- Wheel body of a balance bike, the same at front and rear: 40,000 a year.
- Datum: the wheel's centre and mid-plane.
- Two sealed bearings, 22 mm outside and 7 mm wide. Their inner rings are clamped against a loose 12 mm tube, 26.1 mm long. The outer rings must be located endwise without loading the balls.
- Foam tyre: 255 mm outside, 40 mm wide, with a foot 26 mm wide and 174 mm in bore, stretched on.
- Fork legs: 33 mm each side of the mid-plane; 12 mm must stay free.
- Loads: 425 N upward, 300 N from ahead, 100 N sideways at the tread.
- Rain, grit and sun. It arrives ready for its bearings; no machining afterwards.

At 40,000 a year with no machining, this is one polypropylene moulding. The bearing seats are formed at 21.8 mm, 0.2 mm tight, with a lead-in. Their shoulders stand 26 mm apart, 0.1 mm less than the tube, so clamping goes through the tube and not the balls. A thin web with a 12.6 mm hole keeps the tube in line for the axle.

The hub is 40 mm wide, which leaves 13 mm to each fork leg.

The side load sizes the spokes. If one of the five took it all, 100 N × 113 mm on its rib would give about 18 MPa, below the 25 I allow. The ribs are 3.4 mm thick at the root and fall in height toward the rim.

The tyre sits in a channel 26 mm wide and 176 mm across, so it is stretched 1 mm a side. Two slides form the channel. Most walls are 3 to 4 mm thick, to cool evenly.

The model, in CadQuery:

```python
"""Rim."""

from math import hypot
import cadquery as cq

RIM_R, RIM_IN, RIM_W, WALL = 97.5, 85, 32, 3
BED_R, BED_W = RIM_IN + WALL, RIM_W - 2 * WALL  # tyre channel
SPOKES, SPOKE_ROOT, SPOKE_TIP, WINDOW_R, WINDOW_CORNERS, LIP = 5, 29, 11, 73, (12, 8), 1.5
RIB_W, RIB_END, GUSSET_W, RIM_DRAFT = 3.4, 12, (2.2, 1.6), 0.3
HUB_D, HUB_W = 28, 40  # no wider than the tyre, so it too stays over 12 mm clear of the fork's legs and traps no finger
BEARING_W = 7
HUB_BORE, HUB_SEAT, HUB_LEAD = 20, 21.8, 0.5  # the seats are moulded to size
HUB_SHOULDER = HUB_W / 2 - BEARING_W  # the outer rings are pressed home against it
HUB_WEB_BORE, HUB_WEB_T = 12.6, 1.2  # keeps the loose tube in line for the axle


def turned(*points):
    """A solid of revolution through (radius, z); a third size rounds that corner."""
    outline = [point[:2] for point in points]
    section = cq.Sketch().polygon(outline + outline[:1])
    for r, z, radius in [point for point in points if len(point) == 3]:
        section = section.reset().vertices(cq.selectors.NearestToPointSelector((r, z, 0))).fillet(radius)
    return cq.Workplane("XZ").placeSketch(section.reset()).revolve(360, (0, 0, 0), (0, 1, 0))


def rim_windows(height):
    windows = cq.Workplane("XY").circle(WINDOW_R).extrude(height)
    spoke = (
        cq.Workplane("XY")
        .polyline([(0, -SPOKE_ROOT / 2), (WINDOW_R, -SPOKE_TIP / 2), (WINDOW_R, SPOKE_TIP / 2), (0, SPOKE_ROOT / 2)])
        .close()
        .extrude(height)
    )
    for i in range(SPOKES):
        windows = windows.cut(spoke.rotate((0, 0, 0), (0, 0, 1), i * 360 / SPOKES))
    inner, outer = WINDOW_CORNERS
    windows = windows.edges("|Z").filter(lambda e: hypot(e.Center().x, e.Center().y) < WINDOW_R / 2).fillet(inner)
    return windows.edges("|Z").filter(lambda e: hypot(e.Center().x, e.Center().y) > WINDOW_R - 1).fillet(outer)


hub, face, draft = HUB_W / 2, RIM_W / 2, RIM_DRAFT
gusset_end = RIM_IN + 1
foot, top = WINDOW_R + LIP / 2, RIM_IN - LIP
gusset = (
    cq.Workplane("XY")
    .moveTo((foot + gusset_end) / 2, 0)
    .rect(gusset_end - foot, GUSSET_W[0])
    .workplane(offset=RIB_END)
    .moveTo((top + gusset_end) / 2, 0)
    .rect(gusset_end - top, GUSSET_W[1])
    .loft()
)

# a rib on each spoke, falling from hub to rim
rim = (
    cq.Workplane("XY")
    .polarArray((RIM_IN + HUB_D / 2) / 2, 0, 360, SPOKES)
    .rect(RIM_IN - HUB_D / 2 + WALL, RIB_W)
    .extrude(hub, taper=1.5)
    .intersect(turned((0, 0), (RIM_R, 0), (RIM_R, RIB_END), (0, hub)))
)
for angle in (120 / SPOKES, 240 / SPOKES):  # two gussets between spokes
    for i in range(SPOKES):
        rim = rim.union(gusset.rotate((0, 0, 0), (0, 0, 1), angle + i * 360 / SPOKES))
rim = rim.union(
    turned((HUB_WEB_BORE / 2, 0), (BED_R, 0), (BED_R, BED_W / 2, 0.8), (RIM_R, BED_W / 2 + draft), (RIM_R, face, 1), (RIM_IN, face, 1), (RIM_IN - draft, WALL / 2, 1),
           (HUB_D / 2 + draft, WALL / 2, 1), (HUB_D / 2, hub), (HUB_SEAT / 2 + HUB_LEAD, hub), (HUB_SEAT / 2, hub - HUB_LEAD), (HUB_SEAT / 2, HUB_SHOULDER),
           (HUB_BORE / 2, HUB_SHOULDER), (HUB_BORE / 2 - 0.15, HUB_WEB_T / 2), (HUB_WEB_BORE / 2, HUB_WEB_T / 2))
)
windows = rim_windows(hub)
lips = windows.faces("<Z").wires().toPending().offset2D(LIP).extrude(WALL / 2 + LIP, combine=False)
rim = rim.union(lips).cut(windows)

result = rim.mirror("XY", union=True)
```
